Subject: one propeller blade, 800 a year. Two of them make a folding two-blade propeller for a drone. It turns anticlockwise seen from the side it lifts toward.

Each blade swings on a 4 mm screw, 21 mm from the shaft. A bush, 5.5 mm outside and 6 mm long, is pressed into it. Between the washers above and below there is 6 mm. The hub next to it is 15 mm wide at the pivot.

At full power the propeller gives 33 N at 5,600 rpm for 0.75 N m. Most of its life is a hover at 15 N, where a large disc saves battery. The tip may reach 250 mm from the shaft. All blades must be alike enough to balance in pairs. It flies in rain, from -20 to 50 °C.

A twisted blade made 800 times a year, each like the last, suits injection moulding. PA6 with 30 % glass gives the stiffness that plain nylon lacks.

The blade reaches 208 mm from its pivot, so the propeller is 2 x 229 = 458 mm across. The chord is widest near the root, about 40 mm, and narrows outward. The pitch angle falls from about 19° at 43 mm to 8.5° at 145 mm, since the outer parts move faster. The last 13 mm turn down.

The root is an eye of 14.5 mm, 6 mm thick, bored 5.5 mm for the bush. An oval neck, about 5 mm thick, blends into the aerofoil over 25 mm, so there is no sudden step along it. I estimate 42 MPa there at full thrust, still to be tested. But where the neck leaves the eye, and the bending is highest, the eye alone would leave a step: (6 - 5.2) / 2 = 0.4 mm on each face in the middle and more toward the edges, with a sharp inner corner that can about double the stress. So a wedge 12 mm wide carries both faces of the eye out to 8 mm from the pivot and then slopes into the neck at about 17°, which raises the stress far less. Only the outer 0.5 mm on each side of the neck keeps the sharp corner, and there the bending stress is about a third of that in the middle.

The trailing edge is 0.9 mm thick, not sharp, so that the mould fills.

The model, in CadQuery:

```python
"""Anticlockwise blade. The origin is on the pivot, 21 mm from the shaft, at half the eye's thickness; x runs to the tip, y toward the leading edge, z the way it lifts. The neck bears 42 MPa at full thrust and 20 in a loaded hover. Blades are paired within 0.03 g, and each propeller is trimmed on a balancer."""

import cadquery as cq

ROOT_D = 14.5
ROOT_BORE = 5.5
ROOT_T = 6
WEDGE_W, WEDGE_FLAT, WEDGE_END = 12, 8, 18  # leads the eye's faces into the neck; its tip ends inside the blade
BLADE_LAND = 0.9  # blunt trailing edge
BLADE_NECK = 25  # length over which the oval neck becomes an aerofoil
BLADE_ROWS = [(3, 6.4, 0, -6.4, 0, 5.2), (10, 7.5, 0.9, -8.5, -0.8, 5.1), (18, 9.3, 2.2, -13.5, -3.8, 4.6), (28, 11.5, 3, -21, -7.9, 3.8), (43, 13, 3.2, -24.5, -9.4, 3),
              (70, 13, 2.6, -23.5, -6.7, 2.6), (105, 11.5, 1.4, -20.5, -4.4, 2.3), (145, 9, 0.7, -17, -3.2, 2), (172, 6.8, 0, -15, -2.8, 1.8), (186, 5.5, -0.5, -14, -2.8, 1.7),
              (195, 4.4, -1.2, -13.4, -3.3, 1.7), (200, 3, -2.6, -13, -4.5, 1.8), (204, 0.5, -5.3, -12.5, -6.8, 2), (208, -4, -9.2, -12, -10, 2.1)]


def blade_skin(row, side):
    """One side of a section, from the leading edge to the trailing edge."""
    x, y0, z0, y1, z1, thick = row
    foil = min((x - BLADE_ROWS[0][0]) / BLADE_NECK, 1)
    camber = 0.035 * (y0 - y1) * foil
    points = []
    for s in ((k / 10) ** 2 for k in range(11)):
        fullness = 1.25 * foil + (0.85 + 1.15 * s) * (1 - foil)
        half = s ** 0.5 * (fullness * (thick - 0.6 * BLADE_LAND) * (1 - s) + BLADE_LAND / 2)
        points.append(cq.Vector(x, y0 + (y1 - y0) * s, z0 + (z1 - z0) * s + 4 * camber * s * (1 - s) + side * half))
    return cq.Edge.makeSpline(points, parameters=list(range(11)))


def blade_foil():
    skins = [(blade_skin(row, 1), blade_skin(row, -1)) for row in BLADE_ROWS]
    return cq.Solid.makeLoft([cq.Wire.assembleEdges([back, cq.Edge.makeLine(back.endPoint(), face.endPoint()), face]) for back, face in skins])


eye = cq.Workplane("XY").cylinder(ROOT_T, ROOT_D / 2).rotate((0, 0, 0), (0, 0, 1), 150)
wedge = (
    cq.Workplane("XZ")
    .polyline([(0, -ROOT_T / 2), (WEDGE_FLAT, -ROOT_T / 2), (WEDGE_END, 0), (WEDGE_FLAT, ROOT_T / 2), (0, ROOT_T / 2)])
    .close()
    .extrude(WEDGE_W / 2, both=True)
)
bore = cq.Workplane("XY").cylinder(ROOT_T, ROOT_BORE / 2)

result = cq.Workplane(obj=blade_foil()).union(eye).union(wedge).cut(bore)
```
